Between a worm stage and a slow bubble wheel, a toy needs an intermediate gear that reduces 4:1 at its input and 4:1 at its output.

Axial positions are from the mounting wall. All gears have module 0.5 and 20°.
- It turns freely on a fixed 2 mm steel pin, between boss faces at 2.8 and 9.7 mm.
- Input: a PA6 pinion, 10 teeth, shift +0.3, from 6.5 to 10.5 mm, its axis 12.5 mm away.
- Output: a PA6 wheel, 40 teeth, shift -0.3, from 3.5 to 6.0 mm, its axis also 12.5 mm away. Behind it stands its sleeve, 3.6 mm across.
- A clutch limits the output wheel to about 15 mN m. The input turns at about 320 rpm.

Expect soap mist. We build 100,000 toys a year with one each.

Both ratios follow from the neighbours: 40 teeth to take the drive and 10 to pass it on, moulded as one piece so that nothing can slip between them. The shifts are -0.3 and +0.3, opposite to the mating gears, which keeps both centres at 12.5 mm.

The wheel is 2.5 mm wide and lies from 7.0 to 9.5 mm, within the input pinion's length. Its tip radius is 10.35 mm, so it passes the output wheel's sleeve with 0.35 mm to spare. The small gear is 4 mm long, from 3.0 to 7.0 mm, and overlaps the output wheel on both sides, so end play does not narrow the mesh. The whole gear has 0.2 mm free at each boss.

The clutch caps the tooth force at 15 / 10 = 1.5 N, about 4 MPa, so module 0.5 is ample. Acetal slides well on steel and against PA6, and moisture hardly swells it. The 2.1 mm bore therefore keeps its clearance on the pin.

CAD program (FreeCAD, mm):

```python
"""Wand idler. z = 0 is the large wheel's face farthest from the mounting wall, 9.5 mm from it; z runs away from the wall."""

import math
import FreeCAD as App
import Part
from FreeCAD import Vector

GEAR_BORE = 2.1
LEAD_IN = 0.3
MODULE, SHIFT = 0.5, 0.3  # each pinion has this profile shift, and its wheel as much the other way
PINION_T = 10
FACE_W = 2.5
STEP_L = 4  # the pinion of a compound gear
WAND_T = 40


def polar(distance, angle):
    return Vector(distance * math.cos(math.radians(angle)), distance * math.sin(math.radians(angle)), 0)


def bore(d, mouth, bottom):
    """A hole with a lead-in at its mouth, which is its low end."""
    r = d / 2
    lead_in = Part.makeCone(r + LEAD_IN, r, LEAD_IN, Vector(0, 0, mouth))
    return lead_in.fuse(Part.makeCylinder(r, bottom - mouth - LEAD_IN, Vector(0, 0, mouth + LEAD_IN)))


def teeth_plan(teeth, shift):
    """Involute teeth of 20 degrees, the first on x; the wheels carry most of the backlash."""
    pitch = MODULE * teeth / 2
    base, root, tip = pitch * math.cos(math.radians(20)), pitch + (shift - 1.25) * MODULE, pitch + (shift + 1) * MODULE
    thick = MODULE * (math.pi / 2 + 2 * shift * math.tan(math.radians(20))) - (0.03 if teeth == PINION_T else 0.08)

    def involute(r):
        return math.sqrt(max(r / base, 1) ** 2 - 1) - math.acos(min(base / r, 1))

    def flank(r, k, side):
        return polar(r, 360 * k / teeth + side * math.degrees(thick / 2 / pitch + involute(pitch) - involute(r)))

    foot = max(base, root + 0.05)
    middle = (foot + tip) / 2
    edges = []
    for k in range(teeth):
        edges += [
            Part.LineSegment(flank(root, k, -1), flank(foot, k, -1)).toShape(),
            Part.Arc(flank(foot, k, -1), flank(middle, k, -1), flank(tip, k, -1)).toShape(),
            Part.LineSegment(flank(tip, k, -1), flank(tip, k, 1)).toShape(),
            Part.Arc(flank(tip, k, 1), flank(middle, k, 1), flank(foot, k, 1)).toShape(),
            Part.LineSegment(flank(foot, k, 1), flank(root, k, 1)).toShape(),
            Part.LineSegment(flank(root, k, 1), flank(root, (k + 1) % teeth, -1)).toShape(),
        ]
    return Part.Face(Part.Wire(edges))


def toothed(teeth, z0, z1):
    """A gear from z0 down to z1."""
    shift = SHIFT if teeth == PINION_T else -SHIFT
    return teeth_plan(teeth, shift).translated(Vector(0, 0, z1)).extrude(Vector(0, 0, z0 - z1))


wheel = toothed(WAND_T, 0, -FACE_W)
pinion = toothed(PINION_T, -FACE_W, -FACE_W - STEP_L)

result = wheel.fuse(pinion).cut(bore(GEAR_BORE, -FACE_W - STEP_L, 0))
Part.show(result)
```
